Close the lower end of a gripper's 90 mm air cylinder, at up to 8 bar, with a piece clamped between the housing and a flat robot plate. The housing starts 6 mm above the plate, and its bore has a mouth 91.5 mm across and 4 mm deep. A 3 mm air inlet opens in the mouth's wall, centred 2.2 mm above the housing's lower end, and must not be shut off. The cover follows the housing's outline: flats 64 mm from the axis at 30°, 150° and 270°, and 65 mm from it at 90°, 210° and 330°, with 15 mm corners. On a 112 mm circle, three M10 bolts pass at 30°, 150° and 270° and two 6 mm dowels at 120° and 300°; the housing has M5 threads there 15° to either side of 90°, 210° and 330°. Two 3.3 mm air passages, 53 mm out along the 30° line and 15 mm to each side, come out below as M4 ports, plugged when hoses are used. The piston lands with a 40 mm pad, level with the housing's lower end; its 25.4 mm nave hangs 2.2 mm lower, and its 84 mm skirt ends 0.7 mm higher. Switches enter from below: 8 mm barrels at radius 62.5 (90°, 210°, 330°), and a pair in a 12.5 mm wide notch at 168°, from radius 50 outward. Yearly need: 600.

The plate must seal, locate itself in the bore and stay flat beneath. I mill it from 7075-T6, 6 mm thick, and hard-anodise it.

A 91.44 mm spigot, 1.5 mm high, centres it in the mouth. Round the spigot's foot a groove 1.55 mm deep takes a 2 mm O-ring, squeezed by 0.45 mm against the housing. At 8 bar the pressure inside the groove's 97 mm diameter pulls 5,910 N, or 985 N on each of six M5 screws. These are countersunk, so nothing stands out against the robot plate.

A recess 26 mm across and 2.5 mm deep clears the piston's nave and leaves 3.5 mm of metal. Each M4 port has a 7 mm seat for its own small O-ring. The switches get plain through openings, so they can be changed with the cover in place.

The model, in CadQuery:

```python
"""Bottom cover."""

import math
import cadquery as cq

M4 = 4
M5 = 5
M10 = 10
CLEAR_D = {M5: 5.5, M10: 10.5}
LEAD_IN = 0.3
JAW_ANGLES = (90, 210, 330)
SIDE_ANGLES = (270, 30, 150)
PORT_ANGLE = SIDE_ANGLES[1]
JOINT_Z = 6  # bottom cover to housing
END_R = 74
BARREL_END_R = 65
BARREL_SIDE_R = 64
BARREL_CORNER = 15
SEAM_CHAMFER = 0.3
BOLT_CIRCLE_R = 56
DOWEL_ANGLES = (PORT_ANGLE + 90, PORT_ANGLE + 270)
DOWEL_ENTRY_D = 7
MOUTH_D = 91.5  # pilots the cover, and takes the lower air inlet clear of the piston seal as that goes in
PORT_Y = 15  # seen from outside, the left port (-1) closes and the right one (1) opens
FEED_X = 53
SMALL_SEAL_DEPTH = 1.15  # seat of a 1.5 cord
SPIGOT_D = MOUTH_D - 0.06
SPIGOT_BORE_D = 86
SPIGOT_TOP_Z = 7.5
COVER_GROOVE_D = 97
COVER_GROOVE_DEPTH = 1.55
FEED_SEAL = (4, 1.5)
NAVE_ROOM_D = 26
NAVE_ROOM_Z = 3.5
COVER_SCREW_ANGLES = [a + s for a in JAW_ANGLES for s in (-15, 15)]  # M5, on the bolt circle
COVER_SCREW_SINK_D = 11.6
SWITCH_HOLE_D = 8.1
SWITCH_HOLE_R = 62.5
REED_ANGLE = 168
NOTCH_W = 12.5
COVER_NOTCH_R = 50  # the switches slide in through the bottom cover
COVER_NOTCH_CORNER = 1.5
BOTH = (-1, 1)


def polar(r, angle, across=0):
    """The point r along a direction and across to the left of it."""
    c, s = math.cos(math.radians(angle)), math.sin(math.radians(angle))
    return r * c - across * s, r * s + across * c


def six_flats(side_r, end_r):
    """Three flats between the jaws and three at their ends."""
    half_side = (end_r - side_r / 2) / math.sin(math.radians(60))
    return [polar(side_r, a, s * half_side) for a in SIDE_ANGLES for s in BOTH]


def barrel_outline():
    """Shared by the cylinder section and the bottom cover."""
    corners = six_flats(BARREL_SIDE_R, BARREL_END_R)
    return cq.Sketch().polygon(corners + corners[:1]).vertices().fillet(BARREL_CORNER).reset()


cover = (
    cq.Workplane("XY")
    .placeSketch(barrel_outline())
    .extrude(JOINT_Z)
    .faces("|Z")
    .edges()
    .chamfer(SEAM_CHAMFER)
)

# Ways for the switches
switch_holes = (
    cq.Workplane("XY")
    .pushPoints([polar(SWITCH_HOLE_R, a) for a in JAW_ANGLES])
    .circle(SWITCH_HOLE_D / 2)
    .extrude(JOINT_Z)
)
notch = (
    cq.Workplane("XY")
    .box(END_R - COVER_NOTCH_R, NOTCH_W, JOINT_Z, centered=(False, True, False))
    .edges("|Z")
    .fillet(COVER_NOTCH_CORNER)
    .translate((COVER_NOTCH_R, 0, 0))
    .rotate((0, 0, 0), (0, 0, 1), REED_ANGLE)
)
cover = cover.cut(switch_holes).cut(notch)

# Spigot, with the O-ring's groove round its foot
joint = cq.Workplane("XY", origin=(0, 0, JOINT_Z))
spigot = (
    cq.Workplane("XY", origin=(0, 0, JOINT_Z))
    .circle(SPIGOT_D / 2)
    .extrude(SPIGOT_TOP_Z - JOINT_Z)
    .faces(">Z")
    .edges()
    .chamfer(LEAD_IN)
    .faces(">Z")
    .workplane(origin=(0, 0, SPIGOT_TOP_Z))
    .hole(SPIGOT_BORE_D)
)
groove = (
    cq.Workplane("XY", origin=(0, 0, JOINT_Z))
    .circle(COVER_GROOVE_D / 2)
    .circle(SPIGOT_D / 2)
    .extrude(-COVER_GROOVE_DEPTH)
)
cover = cover.cut(groove).union(spigot)

cover = (
    cover.copyWorkplane(joint)
    .pushPoints([(0, 0)])
    .hole(NAVE_ROOM_D, JOINT_Z - NAVE_ROOM_Z)
    .pushPoints([polar(BOLT_CIRCLE_R, a) for a in SIDE_ANGLES])
    .hole(CLEAR_D[M10])
    .pushPoints([polar(BOLT_CIRCLE_R, a) for a in DOWEL_ANGLES])
    .hole(DOWEL_ENTRY_D)
    .pushPoints([polar(FEED_X, PORT_ANGLE, s * PORT_Y) for s in BOTH])  # M4 ports, each under an O-ring
    .cboreHole(M4, FEED_SEAL[0] + 2 * FEED_SEAL[1], SMALL_SEAL_DEPTH)
)

# Seen from below, angles run the other way
underside = cq.Workplane(cq.Plane(origin=(0, 0, 0), xDir=(1, 0, 0), normal=(0, 0, -1)))
cover = (
    cover.copyWorkplane(underside)
    .pushPoints([polar(BOLT_CIRCLE_R, -a) for a in COVER_SCREW_ANGLES])
    .cskHole(CLEAR_D[M5], COVER_SCREW_SINK_D, 90)
)

result = cover
```
